The telescopic stay of a caravan window ends in a tube, which needs a pivot. All distances are from the pivot's axis, along the tube.

- The tube, 12 mm outside and 10.4 mm inside, starts at 10 mm. A 3 mm spring pin crosses it at 16 mm, parallel to the pivot.
- The pivot is a 3 × 12 mm grooved pin. It must be tight in this part, as its ends turn in the bracket.
- The bracket's fork has a slot, 5.2 mm wide or more, whose floor is 18 mm from the pivot. Its cheeks reach 6.3 mm toward the tube.
- A sliding rod inside the tube comes down to 51 mm.
- Pull of 335 N when someone pushes the open window, and a smaller push from its weight.
- The stay swings 20 degrees.
- Outdoor damp, −20 to 60 °C; 10,000 a year.

A flat tongue has to become a round plug within a few millimetres, which is easy in a moulding and wasteful from bar. I use PA6-GF30.

The tongue is 4.5 mm thick for the 5.2 mm slot, with a 4.8 mm round end. Its neck runs to 8.5 mm, clear of the fork's cheeks. There a 1.5 mm flange of the tube's own diameter takes the push on the tube's end.

The spigot is 10.2 mm in diameter and 12 mm long, with the cross pin at its middle. It is cored 5.5 mm to keep the walls near 2.4 mm. In a pull of 335 N the pin bears on it with about 335 / (3 × 4.7) = 24 MPa. The mould parts along the axis, so the spigot needs no draft and fits the tube over its whole length.

The pivot hole is 2.98 mm, so the grooved pin stays tight.

CAD program (FreeCAD, mm):

```python
"""Stay eye."""

import math

import FreeCAD as App
import Part
from FreeCAD import Vector

DRAFT = 1
TUBE_D = 12
TUBE_WALL = 0.8
TUBE_BORE = TUBE_D - 2 * TUBE_WALL
PIN_D = 3
PIN_PLAY = 0.2
PIN_TIGHT = 0.02
EYE_PIN_UP = 6
EYE_T, EYE_R, EYE_NECK, EYE_FLANGE = 4.5, 4.8, 8.5, 1.5
SPIGOT_L, SPIGOT_BORE = 12, 5.5

Y = Vector(0, 1, 0)

shoulder = EYE_NECK + EYE_FLANGE
z = -EYE_T / 2
sides = Part.makePolygon([
    Vector(EYE_R, 0, z),
    Vector(EYE_R, EYE_NECK + 0.5, z),
    Vector(-EYE_R, EYE_NECK + 0.5, z),
    Vector(-EYE_R, 0, z),
])
arc = Part.Arc(Vector(-EYE_R, 0, z), Vector(0, -EYE_R, z), Vector(EYE_R, 0, z))
outline = Part.Wire(sides.Edges + [arc.toShape()])
eye = Part.Face(outline).extrude(Vector(0, 0, EYE_T))

flange = Part.makeCylinder(TUBE_D / 2, EYE_FLANGE, Vector(0, EYE_NECK, 0), Y)

spigot_end = shoulder + SPIGOT_L
spigot = Part.makeCylinder(
    (TUBE_BORE - PIN_PLAY) / 2, SPIGOT_L, Vector(0, shoulder, 0), Y
)
end_edges = [e for e in spigot.Edges if e.CenterOfMass.y > spigot_end - 0.1]
spigot = spigot.makeChamfer(0.5, end_edges)

bore_l = SPIGOT_L - 1
bore = Part.makeCone(
    SPIGOT_BORE / 2,
    SPIGOT_BORE / 2 - bore_l * math.tan(math.radians(DRAFT)),
    bore_l,
    Vector(0, spigot_end, 0),
    -Y,
)
eye_hole = Part.makeCylinder(
    (PIN_D - PIN_TIGHT) / 2, 2 * TUBE_D, Vector(0, 0, -TUBE_D)
)
pin_hole = Part.makeCylinder(
    PIN_D / 2, 2 * TUBE_D, Vector(0, shoulder + EYE_PIN_UP, -TUBE_D)
)

result = eye.fuse(flange).fuse(spigot).cut(bore).cut(eye_hole).cut(pin_hole)
result = result.removeSplitter()
Part.show(result)
```
